Design the first gear of a robot's wheel drive, the one on the motor. The motor gives at most 4.5 Nm, reverses often and runs at about 320 rpm in grease.

Everything is measured from the motor's mounting face along its shaft. The shaft is 14 mm in diameter and 40 mm long, with a 5 × 5 × 20 mm key from 16 to 36 mm that stands 2 mm proud. The driven wheel has 66 teeth, module 1.5, 20°, on a parallel axis 66 mm away. Its teeth lie between 15 and 30 mm, and its 32 mm hub goes on to 35 mm. The case's inner floor is at 12 mm.

Motor and gear are fitted together through a 73 mm hole, so the gear must stay put on the shaft by itself. We need two a year.

With 66 mm centres and 66 teeth opposite, the pinion has 22 teeth and the stage is 3:1. Its 36 mm tip diameter passes easily through the 73 mm hole.

The teeth run from 14 to 31 mm, one millimetre past the wheel on each side, so a small error in position costs no contact. The load is 4.5 / 0.0165 = 273 N, about 37 MPa in the tooth root. Tempered 42CrMo4 bar stands the constant reversing.

A 27 mm hub continues to the end of the shaft. It is smaller than the 29.25 mm root circle, so the hob runs out over it freely. It holds an M4 set screw opposite the keyway, which stops the pinion from creeping along the shaft; the key takes the torque. Over the broached keyway 5.3 mm of steel remains below the teeth.

CAD program (FreeCAD, mm):

```python
"""Motor pinion. The motor's mounting face is at z = -62, and its shaft points to +z."""

import math

import FreeCAD as App
import Part
from FreeCAD import Vector

LEAD_IN = 0.5
MODULE, BACKLASH = 1.5, 0.1
MOTOR_TEETH = 22
MOTOR_SHAFT = 14
MOTOR_KEY_WIDTH, MOTOR_KEY_HUB_DEPTH = 5, 2.3
MOTOR_PINION, PINION_SCREW_Z = [(-48, MODULE * (MOTOR_TEETH + 2)), (-31, 27), (-22, 0)], -26.5


def teeth(count, module, backlash):
    """The section of an involute gear, 20 degrees, with a tooth on +x."""
    pitch = count * module / 2
    pressure = math.radians(20)
    base, tip, root = pitch * math.cos(pressure), pitch + module, pitch - 1.25 * module

    def half_angle(r):
        slope = math.acos(min(base / r, 1))
        return math.pi / 2 / count - backlash / 2 / pitch + math.tan(pressure) - pressure - math.tan(slope) + slope

    def point(r, angle):
        return Vector(r * math.cos(angle), r * math.sin(angle), 0)

    edges = []
    step = 2 * math.pi / count
    for k in range(count):
        mid = k * step
        rising = [point(r, mid - half_angle(r)) for r in (base, pitch, tip)]
        falling = [point(r, mid + half_angle(r)) for r in (tip, pitch, base)]
        feet = [point(root, mid - half_angle(base)), point(root, mid + half_angle(base)), point(root, mid + step - half_angle(base))]
        edges += [
            Part.makeLine(feet[0], rising[0]),
            Part.Arc(*rising).toShape(),
            Part.makeLine(rising[2], falling[0]),
            Part.Arc(*falling).toShape(),
            Part.makeLine(falling[2], feet[1]),
            Part.makeLine(feet[1], feet[2]),
        ]
    return Part.Face(Part.Wire(edges))


(z0, tip_d), (z1, hub), (z2, _) = MOTOR_PINION
tip_r, hub_r, bore_r = tip_d / 2, hub / 2, MOTOR_SHAFT / 2

# Turned blank; its rim stands LEAD_IN proud of the tooth tips, with the chamfers carried on
outline = [
    (tip_r - LEAD_IN, z0),
    (tip_r + LEAD_IN, z0 + 2 * LEAD_IN),
    (tip_r + LEAD_IN, z1 - 2 * LEAD_IN),
    (tip_r - LEAD_IN, z1),
    (hub_r, z1),
    (hub_r, z2 - LEAD_IN),
    (hub_r - LEAD_IN, z2),
    (bore_r + LEAD_IN, z2),
    (bore_r, z2 - LEAD_IN),
    (bore_r, z0 + LEAD_IN),
    (bore_r + LEAD_IN, z0),
]
points = [Vector(r, 0, z) for r, z in outline]
half_section = Part.Face(Part.makePolygon(points + points[:1]))
part = half_section.revolve(Vector(0, 0, 0), Vector(0, 0, 1), 360)

# Spur teeth
gear = teeth(MOTOR_TEETH, MODULE, BACKLASH)
gear.translate(Vector(0, 0, z0))
gaps = Part.makeCylinder(MODULE * (MOTOR_TEETH + 4) / 2, z1 - z0, Vector(0, 0, z0))
gaps = gaps.cut(gear.extrude(Vector(0, 0, z1 - z0)))
part = part.cut(gaps)

# A keyway through the hub, on its +x side
keyway = Part.makeBox(bore_r + MOTOR_KEY_HUB_DEPTH, MOTOR_KEY_WIDTH, z2 - z0, Vector(0, -MOTOR_KEY_WIDTH / 2, z0))
part = part.cut(keyway)

# Screw hole on the -x side
screw_hole = Part.makeCylinder(4 / 2, hub_r + 1, Vector(-hub_r - 1, 0, PINION_SCREW_Z), Vector(1, 0, 0))
part = part.cut(screw_hole)

result = part
Part.show(result)
```
